People switch off a warehouse robot's battery with a rotary isolator at its rear, and that switch must stay on the chassis when the plastic covers come off. Its axis is level and lies 112 mm above a machined pad on the chassis floor; the pad has two M4 threads, 18 mm apart across the robot. The switch needs a 22.3 mm panel hole, and the panel's face must stand 22 mm behind the line of the threads, with the cover's inside only 1.5 mm further back. The battery's side is 26 mm from the switch axis. Reckon with a push of 50 N on the knob. One per robot, 1,000 a year.

An upright panel on a short foot is enough: an L with one bend, laser-cut from 3 mm S355 and zinc plated. The foot points forward from the panel, because the cover leaves no room behind.

The width of 36 mm leaves 6.9 mm of metal on each side of the 22.3 mm hole and stays 8 mm clear of the battery. The panel ends 20 mm above the switch axis.

The push decides thickness and steel. 50 N at about 110 mm above the bend is 5.5 N m, and a section of 36 × 3 mm then has about 100 MPa. Across the two screw holes in the foot it is about 140, still far below this steel's yield. The switch moves about 2 mm under that push, which I accept for a knob that is seldom turned. The bend has a 6 mm inner radius, twice the thickness. Two 4.5 mm holes in the foot take the M4 screws.

The model, in OpenSCAD:

```openscad
// Isolator bracket. The pad's face lies at z = 38, the line of the threads at x = -386, and the switch axis at y = 0, z = 150; +x points to the robot's front.

$fn = 96;

STOP_Z = 150;
ISOLATOR_FLOOR_X = 412;
PAD_Z = 38;
BRACKET_T = 3;
CLEARANCE = 4.5;
ISOLATOR_FEET = [for (y = [9, -9]) [26 - ISOLATOR_FLOOR_X, y]];
ISOLATOR_X = 4 - ISOLATOR_FLOOR_X;
FOOT_L = 29;
TOP_Z = STOP_Z + 20;
WIDTH = 36;
SWITCH_D = 22.3;
BEND_R = 2 * BRACKET_T;
eps = 0.01;

function arc(c, r, from, to, steps = $fn / 4) =
    [for (i = [0:steps]) let (a = from + (to - from) * i / steps) c + r * [cos(a), sin(a)]];

// Both faces of a bent sheet, with their inner and outer radii.
module sheet_section() {
    outer_r = BEND_R + BRACKET_T;
    centre = [ISOLATOR_X + outer_r, PAD_Z + outer_r];
    polygon(concat(
        [[ISOLATOR_X, TOP_Z]],
        arc(centre, outer_r, 180, 270),
        [[ISOLATOR_X + FOOT_L, PAD_Z], [ISOLATOR_X + FOOT_L, PAD_Z + BRACKET_T]],
        arc(centre, BEND_R, 270, 180),
        [[ISOLATOR_X + BRACKET_T, TOP_Z]]
    ));
}

module bore(d) {
    translate([0, 0, -eps])
        cylinder(d = d, h = BRACKET_T + 2 * eps);
}

difference() {
    rotate([90, 0, 0])
        linear_extrude(WIDTH, center = true)
            sheet_section();

    for (p = ISOLATOR_FEET)
        translate([p.x, p.y, PAD_Z])
            bore(CLEARANCE);

    translate([ISOLATOR_X, 0, STOP_Z])
        rotate([0, 90, 0])
            bore(SWITCH_D);
}
```
